A spring-applied brake stops a servo motor's shaft by squeezing this disc between two flat steel plates.

- Plates: both Ø51; one has a bore of Ø25, the other of Ø13.5. Freed, they stand 3.65 apart, and the disc needs 0.15 of that to run free.
- Squeeze: 128 N new, 120 N when worn.
- Torque to hold: at least 1.3 N m at 120 N, dry.
- Hub on the shaft: 12 outside teeth, Ø19.4 at the root and Ø22.4 at the tip, 2.8 wide at the root and 1.8 at the tip. The disc must slide along it freely, yet rock by less than 1°.
- Three posts of Ø4.5 stand round the disc, on a circle of Ø45.4.
- Fitted by hand over the hub, from either side.
- 20,000 a year.

The torque depends on where the disc rubs. If it rubbed all the way in to the Ø25 bore, the mean radius would be 16.5 mm. I let only a ring from Ø34 to Ø40 touch and set the rest back by 0.3 mm on each face. The mean radius becomes 18.5 mm, and with a friction of 0.35 the worn brake holds 120.4 × 2 × 0.35 × 0.0185 = 1.56 N m. The pressure when new is 128 / 349 = 0.37 MPa. Ø40 also clears the posts.

The disc is phenolic lining right through, hot-pressed with its teeth, so there is no steel core to bond. At full torque the teeth share 1,660 / 10.45 = 159 N, about 13 N each.

They have 0.13 mm of play in all, which lets the disc slide and gives about 0.7° of rock. A lead-in at both ends helps it onto the hub. Both faces are turned to the final 3.5 mm.

CAD program (FreeCAD, mm):

```python
"""Friction disc."""

import FreeCAD as App
import Part
from FreeCAD import Vector

LEAD_IN = 0.3
DISC_D, DISC_T, LINING_BORE, LINING_STEP, DISC_LEAD = 40, 3.5, 34, 0.3, 0.4
SPLINES = 12
SPLINE_ROOT = 19.4
SPLINE_TIP = 22.4
SPLINE_W = (3, 1.8)
SPLINE_PLAY = 0.05


def splines(height, play=0):
    root, tip = SPLINE_ROOT / 2 + play, SPLINE_TIP / 2 + play
    low, high = SPLINE_W[0] / 2 + play, SPLINE_W[1] / 2 + play
    points = [(root - LEAD_IN, -low), (tip, -high), (tip, high), (root - LEAD_IN, low)]
    outline = Part.makePolygon([Vector(x, y, 0) for x, y in points + points[:1]])
    tooth = Part.Face(outline).extrude(Vector(0, 0, height))
    teeth = [tooth.rotated(Vector(0, 0, 0), Vector(0, 0, 1), i * 360 / SPLINES) for i in range(SPLINES)]
    body = Part.makeCylinder(root, height).multiFuse(teeth).removeSplitter()
    corners = [e for e in body.Edges if e.BoundBox.ZLength > height / 2]
    return body.makeFillet(LEAD_IN, corners)


stock = 0

part = Part.makeCylinder(DISC_D / 2, DISC_T + 2 * stock, Vector(0, 0, -stock))
for z, way in ((-stock, 1), (DISC_T + stock, -1)):
    part = part.cut(Part.makeCone(LINING_BORE / 2 + stock, LINING_BORE / 2 - LINING_STEP, LINING_STEP + stock,
                                  Vector(0, 0, z), Vector(0, 0, way)))
part = part.cut(splines(DISC_T, SPLINE_PLAY))
# a lead-in on both ends of the teeth
for z, way in ((LINING_STEP, 1), (DISC_T - LINING_STEP, -1)):
    part = part.cut(Part.makeCone(SPLINE_ROOT / 2 + 2 * DISC_LEAD, SPLINE_ROOT / 2, DISC_LEAD,
                                  Vector(0, 0, z), Vector(0, 0, way)))

result = part
Part.show(result)
```
